Job: the top half of the streamlined shell round a rotor boom. A matching lower half is glued to it at the level of the boom's axis. 300 a year.

Datum on the boom's axis, x forward, heights above the axis. A 30 mm carbon tube runs from x −629 to 415, with a 20 mm tube going on aft. The shell should cover x −702 to 479.

Motors stand at x 402 and −616. Each has a clamp 49 wide, 26 long and 16.5 high, then a plate within a 58 mm circle up to 21.5, then the 66 mm motor. Bolt bosses, 14 x 20 mm and 25 high, rise at x −2 and −192, on collars 35 mm across. A 15 mm square post comes down out of the wing to the top of the rear boss. A plug seat, 60 x 22 and 21 high, is at x −140. A plug, 36 x 12 mm with a 54 x 14 flange, is screwed on it from above and reaches up into the wing.

The wing's underside is 24 mm up at x 30, 20.9 at −10, 22 at −60, 26 at −120 and 31.6 at −192. Rotor wash presses with up to 410 Pa. Sun and rain.

The shell carries only air load, since the tube does the structural work. It is therefore thin ASA, 0.8 mm, vacuum-formed in one length of 1,181 mm. Nothing is undercut from the seam upward, so it leaves a plain tool.

The shape follows what is inside. Between the motors and the wing it shrinks to 36 mm wide inside and 15.1 mm high, which leaves 0.13 mm over the tube for glue and gives the rotor wash little to push on. At the motors it swells to 74 mm wide and 20 mm high, over the clamps. Under the wing the top stays low: at x −10 the outside is 20.2 mm up, 0.7 mm below the wing.

Five openings are routed from above. Two of 64 mm clear the motor plates and stay hidden under the 66 mm motors. Two of 26 mm clear the front bolt boss and the wing's post at the rear one, which itself stays 1.7 mm under the shell. One, 0.14 mm a side larger than the plug seat, lets the plug be screwed on and pass up to the wing. The seat ends 0.7 to 5 mm below the shell, so no glue joins the two there.

The model, in CadQuery:

```python
"""Upper fairing."""

import math
import cadquery as cq

SIDES = (1, -1)
GLUE = 0.14  # bond line
HALF_SEAM = 0.09  # half of the bond line between two skins
SKIRT, DRAFT = 10, 4  # every skin is formed this far past its seam, then trimmed
BOOM_SKIN = 0.8
ROTOR_X = (402, -616)
BOOM_NOSE, BOOM_TAIL = 481, -702
NACELLE = [(-190, 18, 15.3, 15.3, 2), (-125, 21, 16, 18, 2.2), (-75, 27, 17.5, 24, 2.8), (-35, 35, 19.5, 27.5, 3.6), (0, 37, 20, 27.5, 4), (25, 35, 19, 26, 3.6)]
BOOM = sorted([
    (481, 4, 3, 4, 2), (476, 10, 6, 9, 2), (466, 17, 10, 14, 2.2), (450, 26, 15, 20, 2.8),
    *[(x + way * d, *row) for x, way in zip(ROTOR_X, SIDES) for d, *row in NACELLE],
    (140, 18, 15.3, 15.3, 2), (90, 22, 19, 17, 2.4), (58, 27, 24, 19, 3), (30, 27, 21.5, 19, 3), (-10, 26, 19.5, 19, 3), (-60, 26, 20, 19, 3),
    (-120, 25, 23, 19, 3), (-200, 24, 27, 19, 3), (-250, 22, 27, 18, 2.6), (-300, 19, 18, 16, 2.1), (-345, 18, 15.3, 15.3, 2),
    (-665, 26, 16, 20, 2.8), (-688, 16, 12.5, 13.5, 2.1), (-710, 10, 10, 10, 2),
])
BOOM_BOLT_X = (-2, -192)
COLLAR_WELL = 26
BOOM_PLUG_X = -140
PLUG_SADDLE = (60, 22)
MOTOR_WELL = 64


def sin(degrees):
    return math.sin(math.radians(degrees))


def cos(degrees):
    return math.cos(math.radians(degrees))


def tan(degrees):
    return math.tan(math.radians(degrees))


def steps(a, b, count):
    return [a + (b - a) * i / count for i in range(count + 1)]


def faired(rows, x):
    """The values of a table of rows at x, on a curve that never overshoots them."""
    def slope(i, c):
        p, q = ((rows[j + 1][c] - rows[j][c]) / (rows[j + 1][0] - rows[j][0]) for j in (max(i - 1, 0), min(i, len(rows) - 2)))
        return 2 * p * q / (p + q) if p * q > 0 else 0

    i = min(max(sum(r[0] <= x for r in rows) - 1, 0), len(rows) - 2)
    a, b = rows[i], rows[i + 1]
    h = b[0] - a[0]
    t = (x - a[0]) / h
    return [(1 + 2 * t) * (1 - t) ** 2 * a[c] + t * t * (3 - 2 * t) * b[c] + t * (1 - t) * h * ((1 - t) * slope(i, c) - t * slope(i + 1, c))
            for c in range(1, len(a))]


def skirted(points):
    """A half section's control points, run on past the seam with draft."""
    first, last = points[0][0], points[-1][0]
    drops = (SKIRT / 5, SKIRT)
    return [*[(first + d * tan(DRAFT), -d) for d in drops[::-1]], *points, *[(last - d * tan(DRAFT), -d) for d in drops]]


def grown(net, at, wall):
    """The control points of the section at a station, moved outward by a wall."""
    here, behind, ahead = ([cq.Vector(*p, 0) for p in net(at + d)] for d in (0, -0.5, 0.5))
    legs = [(b - a).normalized() for a, b in zip(here, here[1:])]
    out = []
    for p, a, b, before, after in zip(here, behind, ahead, [legs[0], *legs], [*legs, legs[-1]]):
        way = (before + after).normalized()
        normal = cq.Vector(way.y, -way.x, 0)
        out.append(p + normal * (wall * math.hypot(1, normal.dot(b - a)) / math.sqrt(way.dot(after))))
    return out


def section_of(points):
    """A cubic B-spline on the control points, with evenly spaced knots, closed by a line."""
    spans = len(points) - 3

    def at_knot(k):
        before, after = 1 / 6, 1 / 6
        if k == 1:
            before = 1 / 4
        if k == spans - 1:
            after = 1 / 4
        return points[k] * before + points[k + 1] * (1 - before - after) + points[k + 2] * after

    curve = cq.Edge.makeSpline(
        [points[0], *[at_knot(k) for k in range(1, spans)], points[-1]],
        tangents=[(points[1] - points[0]) * 3, (points[-1] - points[-2]) * 3],
        parameters=[float(k) for k in range(spans + 1)],
        scale=False,
    )
    return cq.Wire.assembleEdges([curve, cq.Edge.makeLine(points[-1], points[0])])


def boom_net(x):
    half, high, _, full = faired(BOOM, x)
    power = 2 / full
    return skirted([(half * math.copysign(abs(cos(a)) ** power, cos(a)), high * abs(sin(a)) ** power) for a in steps(0, 180, 12)])


BOOM_STATIONS = [*steps(-710, 440, 52), 456, 467, 475, 480, 483]


def boom_form(wall=0.0):
    """The shape that the skin is formed over, grown by a wall."""
    sections = [section_of([cq.Vector(x, p.x, p.y) for p in grown(boom_net, x, wall)]) for x in BOOM_STATIONS]
    return cq.Workplane(obj=cq.Solid.makeLoft(sections))


def boom_skin(wall, start, end):
    """The wall on the form from start to end, down to half a bond line above the seam."""
    above = (
        cq.Workplane("XY", origin=((start + end) / 2, 0, HALF_SEAM))
        .box(end - start, 2000, 600, centered=(True, True, False))
    )
    return boom_form(wall).intersect(above).cut(boom_form())


motor_wells = (
    cq.Workplane("XY", origin=(0, 0, -50))
    .pushPoints([(x, 0) for x in ROTOR_X])
    .circle(MOTOR_WELL / 2)
    .extrude(200)
)
collar_wells = (
    cq.Workplane("XY", origin=(0, 0, -50))
    .pushPoints([(x, 0) for x in BOOM_BOLT_X])
    .circle(COLLAR_WELL / 2)
    .extrude(200)
)
plug_opening = (
    cq.Workplane("XY", origin=(BOOM_PLUG_X, 0, -50))
    .rect(*[size + 2 * GLUE for size in PLUG_SADDLE])
    .extrude(200)
    .edges("|Z")
    .fillet(3)
)

result = (
    boom_skin(BOOM_SKIN, BOOM_TAIL, BOOM_NOSE - 2)
    .cut(motor_wells)
    .cut(collar_wells)
    .cut(plug_opening)
)
```
